- Carries the pusher motor of a 150 g flying wing behind the wing's root.
- Datum: root chord line at the nose; s aft, z toward the landing face. Left is seen from behind, landing face up.
- Wing root, of soft foam: ends at s 165. Its faces, 9 mm to either side of the middle, lie at z +7.3 and -9.8 at s 138, and at +5.4 and -7.3 at s 165. The wing is cut away for the block over 36 mm of width.
- Motor plate: 30 mm square, front face at s 180, centred on the datum line. Four bosses, 5.5 mm in diameter and 3 mm long, stand forward from it on a 23 mm square. The motor's 3 mm shaft turns in a hole in its middle and ends at s 180.2.
- Three 1.2 mm motor wires arrive at the left side near z 4 and leave aft through the plate, 8.5 mm left of centre.
- Thrust 3.5 N forward, torque 0.05 N m, knocks from blade strikes.
- The propeller turns behind it, so it should be slim toward the front.
- 400 a year.

The block must pass thrust and torque into soft foam without a hard edge, so I make it of EPP too and glue it astride the root. Two prongs overlap the wing by 27 mm above and below. That gives about 1,900 mm² of glue, and 3.5 N over it is only 0.002 MPa.

Its side view is a wedge: the prongs start 3.5 mm thick and grow to a rear face 35 mm high, which leaves a rim round the 30 mm plate. The slot's bottom is rounded by 5.2 mm and lies 6 mm behind the wing's end, so the wing never bottoms in it.

The side view is constant across the 36 mm width, so the block is routed lying on its side. A duct 13 mm deep, cut from the left, leads the wires to the plate. Drilled sockets 3.5 mm deep take the 3 mm bosses with room for glue. A fifth, in the middle, keeps the foam clear of the shaft's end, which turns only 0.2 mm behind the block's rear face.

CAD program (CadQuery, mm):

```python
"""Motor block. Origin at the brief's datum: x to the right, y forward (y = -s), z toward the landing face, here called EQUIPMENT."""

import cadquery as cq

PLAIN, EQUIPMENT = -1, 1
SPAN = 540
FIN_T = 6
TIP_X = SPAN / 2 - FIN_T
ROOT_CHORD, TIP_CHORD = 220, 170
SWEEP = 180  # of the tip's leading edge behind the nose
WASHOUT = 6  # the tip's leading edge stands so far off the root's plane: 2 degrees
ROOT_FACES = {EQUIPMENT: 10.5, PLAIN: -14.5}
TIP_FACES = {EQUIPMENT: 7.5, PLAIN: -9.5}
SECTION = [(0, 0), (0, 0.62), (0.07, 1.2), (0.38, 1.25), (0.65, 0.56), (1, 0.12)]  # Bezier poles of either face, in shares of chord and height
BLOCK_W, BLOCK_H, BLOCK_FRONT, BLOCK_STEP = 36, 35, 138, 3.5
PLATE_T = 2
PLATE_BACK = 182
BLOCK_BACK = PLATE_BACK - PLATE_T
FORK_AFT, FORK_R = 171, 5.2  # bottom of the slot that takes the wing
DUCT_DEPTH, DUCT_LENGTH, DUCT_Z, DUCT_R = 13, 6, (-3, 7), 2.5  # way of the motor's wires through the block
LUG_PITCH = 23
BOSS_D = 5.5
BOSS_L = 3
SOCKET_DEPTH = BOSS_L + 0.5  # holes in the block for the bosses and for the shaft's end


def mix(a, b, share):
    return a + (b - a) * share


def blossom(points, steps):
    """De Casteljau's construction, with a parameter of its own for each step."""
    for t in steps:
        points = [mix(a, b, t) for a, b in zip(points, points[1:])]
    return points[0]


def parameter(share):
    """The section's parameter at that share of the chord."""
    low, high = 0, 1
    for _ in range(40):
        t = (low + high) / 2
        low, high = (t, high) if blossom([u for u, _ in SECTION], [t] * 5) < share else (low, t)
    return t if 0 < share < 1 else share


def section_poles(x, face):
    out = abs(x) / TIP_X
    chord, high = mix(ROOT_CHORD, TIP_CHORD, out), mix(ROOT_FACES[face], TIP_FACES[face], out)
    return [cq.Vector(x, -SWEEP * out - u * chord, h * high + WASHOUT * out * (1 - u)) for u, h in SECTION]


def skin(x, share, face=EQUIPMENT):
    return blossom(section_poles(x, face), [parameter(share)] * 5)


def skin_z(x, aft, face=EQUIPMENT):
    front, back = -skin(x, 0).y, -skin(x, 1).y
    return skin(x, (aft - front) / (back - front), face).z


def block_outline():
    """The fork's side view as (y, z)."""
    prong = lambda face: [(-aft, skin_z(BLOCK_W / 4, aft, face)) for aft in (FORK_AFT, BLOCK_FRONT)]
    upper, lower = prong(EQUIPMENT), prong(PLAIN)
    return [*upper, (-BLOCK_FRONT, upper[1][1] + BLOCK_STEP), (-BLOCK_BACK, BLOCK_H / 2),
            (-BLOCK_BACK, -BLOCK_H / 2), (-BLOCK_FRONT, lower[1][1] - BLOCK_STEP), *lower[::-1]]


def lug_places():
    return [(x * LUG_PITCH / 2, y * LUG_PITCH / 2) for x, y in ((-1, 1), (1, 1), (1, -1), (-1, -1))]


duct = (
    cq.Workplane("YZ", origin=(-BLOCK_W / 2, -BLOCK_BACK, sum(DUCT_Z) / 2))
    .rect(2 * DUCT_LENGTH, DUCT_Z[1] - DUCT_Z[0])
    .extrude(DUCT_DEPTH)
    .edges("|X")
    .fillet(DUCT_R)
)

block = (
    cq.Workplane("YZ")
    .polyline(block_outline())
    .close()
    .extrude(BLOCK_W / 2, both=True)
    .edges("|X")
    .filter(lambda e: abs(e.Center().y + FORK_AFT) < 0.01)
    .fillet(FORK_R)
    .cut(duct)
    .copyWorkplane(cq.Workplane("XZ", origin=(0, -BLOCK_BACK, 0)))
    .pushPoints([(0, 0), *lug_places()])
    .hole(BOSS_D, SOCKET_DEPTH)
)

result = block
```
